Datum: belly under the rotors' middle, x forward, y left, z up; mm.

- Job: closes a small drone's body from above and cradles its 240 g battery.
- Frame rim: z = 26 at the tail, half width 29.5; z = 48 at the nose, half width 41.5.
- Frame bosses for 2 mm screws: (-57.5, ±20.5), (-30.5, ±24.5), (33, ±24.5), tops at z = 24.2. Screws from below at (81, ±32), (97, ±30), seats at z = 44.
- Battery, lowered from above: x -37.8 to 37.3, underside z = 27.2; a tongue reaches x = 66 at z = 42.4. Two hooks at x = -5, y = ±27 catch upward at z = 24.8.
- Power blades: 6 x 28 at x = 59.
- Steel hinge pins, 5 across, at (58, ±31), z = 50 to 53.
- Receiver plate below z = 28.5, screws at (-43.5, ±14).
- Folded motor pods, 25.5 across, at (-58.5, ±28.5), above z = 31.4.
- Load: 47 N from the battery, up or down.
- 300,000 a year.

The battery forms the middle of the roof, so this piece is a tail and a nose joined by a tray. One moulding in PC-ABS holds all the positions together, and at this volume a mould with a stepped parting pays. Walls and tray floor are 1.2 mm. Low ribs, 0.9 mm wide, stiffen the floor against the battery's 47 N.

Each hook passes a chamfered slot and catches under a rib at z = 24.8. The six upper screws sit in wells of 4.3 mm, and the four from below bite into 1.6 mm pilots in the nose.

The hinge pins would lean under load if only the frame held them. Two sockets of 5.1 mm, with crossed ribs up to the roof, hold their tops. The tail is scooped down to z = 31, which leaves 0.4 mm under the folded pods. Posts for the receiver plate hang from the tail's roof, with two ribs that bear on the plate's rear edge.

The part in build123d (millimetres):

```python
"""Top cover."""

from functools import cache
from math import atan2, cos, degrees, hypot, inf, radians, tan
from build123d import *

WALL, DRAFT, PLAY = 1.2, 1, 0.2
COVE = WALL / 2
SIDES = (1, -1)
PILOT, BOSS, CLEAR, WELL = 1.6, 4.2, 2.2, 4.3  # for the 2 mm screws
WAIST = [(-66, 16), (-62.5, 24.5), (-54, 27.5), (-38, 29.5), (40, 29.5), (51, 21), (59.5, 19)]
HEAD = [(36, 24), (49, 41.5), (79, 41.5), (105, 38.5), (127, 22)]
WAIST_Z = 26
HEAD_Z = 48
COVER_SCREWS = [(-57.5, 20.5), (-30.5, 24.5), (33, 24.5)]
COVER_SEAT = 24.2
CHIN_SCREWS = [(81, 32), (97, 30)]
CHIN_SEAT = 44
ROOF = [(-68, 13, 48.5, 27), (-38, 21, 58, 34), (0, 20, 59.5, 44), (36, 20, 60.5, 48.5), (66, 20, 60, 50), (100, 18, 57, 49), (129, 14, 51.3, 46.5)]
SCOOP = [(-80, 21.5), (-60, 13.3), (-48.5, 16.5), (-40.5, 30), (-40.5, 50), (-80, 50)]
LEDGE_Z = 31
BAY_X = (-38, 37.5)
TONGUE = [(30, 23.5), (50, 16.5), (66, 15.8)]
BAY_Z, TONGUE_Z = WAIST_Z + WALL, 42.2
LATCH_X = -5
LATCH_Y = 25.7
CATCH_Z = WAIST_Z - WALL  # underside of the rib that each hook holds
BLADE_X = 59
BOARD = 1
RECEIVER_Z = 27.5
RECEIVER_SCREW = (-43.5, 14)
TAIL_RIB = (-62, 8)  # ribs of frame and cover hold the rear tabs of the receiver's shield between them
FRONT_HINGE = (58, 31, 32.6)
CAM_THICK = 2
SPIGOT_D = 5
TOP_SPIGOT = 3
FLANGE_Z = HEAD_Z - WALL
FLANGE_TOP = FLANGE_Z + CAM_THICK + WALL


def both(half):
    return [(x, -y) for x, y in half] + half[::-1]


def pairs(*places):
    return [(x, side * y) for x, y in places for side in SIDES]


def handed(points, side):
    return [(x, side * y) for x, y in points]


def rect(x0, x1, y0, y1):
    return [(x0, y0), (x1, y0), (x1, y1), (x0, y1)]


def around(x, y, long, wide):
    return rect(x - long / 2, x + long / 2, y - wide / 2, y + wide / 2)


def rim(points, z=0, r=0, inset=0):
    """A closed outline at height z with corners of radius r, moved inward by inset."""
    corners = [Vector(x, y, z) for x, y in points]
    if sum(a.cross(b).Z for a, b in zip(corners, corners[1:] + corners[:1])) < 0:
        corners.reverse()
    arcs = []
    for k, p in enumerate(corners):
        a, b = (p - corners[k - 1]).normalized(), (corners[(k + 1) % len(corners)] - p).normalized()
        turn = atan2(a.cross(b).Z, a.dot(b))
        inward = Vector(0, 0, 1).cross(a + b).normalized()
        p = p + inward * (inset / cos(turn / 2))
        way = 1 if turn > 0 else -1
        radius = max(r - way * inset, 0.2) if r else 0
        run = radius * abs(tan(turn / 2))
        arcs.append((p - a * run, p + inward * (way * radius * (1 / cos(turn / 2) - 1)), p + b * run))
    edges = []
    for k, arc in enumerate(arcs):
        edges += [Edge.make_line(arcs[k - 1][2], arc[0])] + ([Edge.make_three_point_arc(*arc)] if r else [])
    return Wire(edges)


def stack(*rims):
    return Solid.make_loft(list(rims), ruled=True)


def prism(points, z0, z1, r=0, draft=DRAFT, inset=0):
    """An outline drawn from z0 to z1, narrowing by the draft."""
    if not draft:
        return Solid.extrude(Face(rim(points, z0, r, inset)), (0, 0, z1 - z0))
    low, high = rim(points, z0, r, inset), rim(points, z1, r, inset + abs(z1 - z0) * tan(radians(draft)))
    if r:
        return stack(low, high)
    walls = [Face(Wire.make_polygon([a @ 0, a @ 1, b @ 1, b @ 0])) for a, b in zip(low.edges(), high.edges())]
    return Solid(Shell([Face(low), *walls, Face(high)]))


def coved(room, way=1, r=COVE, over=-inf):
    """A room rounded where its walls meet its ceiling (1) or its floor (-1), above the height over."""
    edges = [edge for face in room.faces() if way * face.normal_at().Z > 0.5 and face.center().Z > over for edge in face.edges()]
    return room.solid().fillet(r, [edge for edge in edges if edges.count(edge) == 1])


def slab(x0, x1, y0, y1, z0, z1):
    return prism(rect(x0, x1, y0, y1), z0, z1, draft=0)


def rod(start, way, d, long, draft=0):
    plane = Plane(start, z_dir=way)
    return Solid.make_cone(d / 2, d / 2 - long * tan(radians(draft)), long, plane) if draft else Solid.make_cylinder(d / 2, long, plane)


def post(at, z0, z1, d, draft=0):
    return rod((*at, z0), (0, 0, z1 - z0), d, abs(z1 - z0), draft)


def bore(at, mouth, end, d, lead=0.3):
    """A hole and its chamfer."""
    return [post(at, mouth, end, d), post(at, mouth, mouth + (2 * lead if end > mouth else -2 * lead), d + 2 * lead, 45)]


def rib(a, b, z0, z1, thick=1.15):
    place = Pos(*a) * Rot(0, 0, degrees(atan2(b[1] - a[1], b[0] - a[0])))
    return place * prism(rect(0, hypot(b[0] - a[0], b[1] - a[1]), -thick / 2, thick / 2), z0, z1, draft=0.55)


CUT, KEEP = Mode.SUBTRACT, Mode.INTERSECT


def tail_rib(side, root, end):
    x, y = TAIL_RIB
    return rib((x, side * y), (WAIST[0][0], side * y), root, end)


@cache
def roof(inset):
    """The arched back with its bevelled flanks, shared by the cover and the battery."""
    sections = []
    for x, half, top, flank in ROOF:
        sections.append(Plane.YZ * rim([(-45, 5), (45, 5), (45, flank), (half, top), (-half, top), (-45, flank)], x, 4, inset))
    return Solid.make_loft(sections)


def battery_bay(grow):
    x0, x1 = BAY_X
    return [prism(rect(x0, x1, -40, 40), BAY_Z - grow, 70, 0, -0.6, -grow), prism(both(TONGUE), TONGUE_Z - grow, 70, 2, -0.6, -grow)]


@cache
def cover_humps(inset):
    """Tail and head of the top cover, outside or inside."""
    with BuildPart() as tail:
        add(prism(both(WAIST[:4] + [(-30, WAIST[3][1])]), WAIST_Z - inset, 65, 3.6, inset=inset))
        add([coved(prism(handed(SCOOP, side), LEDGE_Z - inset, 66, 7, -4, -inset), -1, COVE + inset) for side in SIDES], mode=CUT)
    with BuildPart() as part:
        add([tail.part, prism(both(HEAD), HEAD_Z - inset, 65, 3, 3, inset)])
        add(roof(inset), mode=KEEP)
        if inset:
            add([*battery_bay(inset), slab(BAY_X[0] - inset, 0, -40, 40, 20, BAY_Z)], mode=CUT)
    return part.part


def cover_rooms():
    """The hollows of tail and head, with their corners rounded."""
    tail, nose = cover_humps(WALL * 0.99).solids().sort_by(Axis.X)
    ends = [room.edges().filter_by(lambda edge: abs((edge % 0.5).Z) > 0.9 and edge.length > 8).sort_by(Axis.X)[:count] for room, count in ((tail, 2), (nose, 4))]
    return [coved(room.fillet(0.8, edges), r=0.5, over=LEDGE_Z) for room, edges in zip((tail, nose), ends)]


@cache
def make_top_cover():
    # Held by its ten screws and the two hinge pins, without edge clips
    with BuildPart() as cradle:
        add(battery_bay(WALL))
        add(prism(rect(BAY_X[0] - 1, 80, -WAIST[3][1], WAIST[3][1]), WAIST_Z, 65, inset=0.05), mode=KEEP)
        add(roof(WALL / 2), mode=KEEP)
        add(slab(-50, 0, -40, 40, BAY_Z, 70), mode=CUT)
    with BuildPart() as part:
        add(cover_humps(0))
        add(cover_rooms(), mode=CUT)
        add(cradle.part)
        for at in pairs(*COVER_SCREWS):
            add(post(at, COVER_SEAT, LEDGE_Z - 0.5 if at[0] < BAY_X[0] else BAY_Z - 0.5, WELL + 2.2, -DRAFT))
        for places, z in ((pairs(*CHIN_SCREWS), CHIN_SEAT), (pairs(RECEIVER_SCREW), RECEIVER_Z + BOARD)):
            add([post(at, z, 62, BOSS - 0.2, -0.55) & roof(WALL / 2) for at in places])
            add([post(at, z, z + 6, PILOT) for at in places], mode=CUT)
        add([tail_rib(side, 53, RECEIVER_Z + BOARD) & cover_humps(WALL / 2) for side in SIDES])
        for x, y in pairs(FRONT_HINGE[:2]):  # a ribbed socket holds the top of each hinge pin
            z = FLANGE_TOP + PLAY
            add((post((x, y), z, 62, SPIGOT_D + 3, -DRAFT) + rib((x, y - 7), (x, y + 7), 62, z + 0.5, 1.3) + rib((x - 7, y), (x + 7, y), 62, z + 0.5, 1.3)) & roof(WALL / 2))
            add(bore((x, y), z, z + TOP_SPIGOT, SPIGOT_D + 0.1), mode=CUT)
        add([slab(x - 0.45, x + 0.45, -20, 20, WAIST_Z - 0.7, WAIST_Z + 0.1) for x in range(-21, 28, 15)])
        add([slab(BAY_X[0] + 2, BAY_X[1] - 2, y - 0.45, y + 0.45, WAIST_Z - 0.7, WAIST_Z + 0.1) for y in (-13, 0, 13)])
        add([coved(room, -1, 0.5) for room in battery_bay(0)], mode=CUT)
        add([post(at, COVER_SEAT + WALL, LEDGE_Z + 1, WELL, -DRAFT) for at in pairs(*COVER_SCREWS)], mode=CUT)
        add([post(at, COVER_SEAT, WAIST_Z, CLEAR) for at in pairs(*COVER_SCREWS)], mode=CUT)
        add([prism(around(LATCH_X, side * (LATCH_Y + 1.85), 22, 1.1), CATCH_Z, WAIST_Z + 0.1, draft=0) for side in SIDES])
        for side in SIDES:  # a chamfered slot for each hook
            slot = around(LATCH_X, side * (LATCH_Y - 0.3), 9, 3.2)
            add([prism(slot, WAIST_Z - 1, BAY_Z + 1, draft=0), prism(slot, BAY_Z - 0.7, BAY_Z + 0.1, draft=-30)], mode=CUT)
        add(prism(around(BLADE_X, 0, 6.6, 28.6), TONGUE_Z - 2, TONGUE_Z + 1, draft=0), mode=CUT)
    return part.part


result = make_top_cover()
```
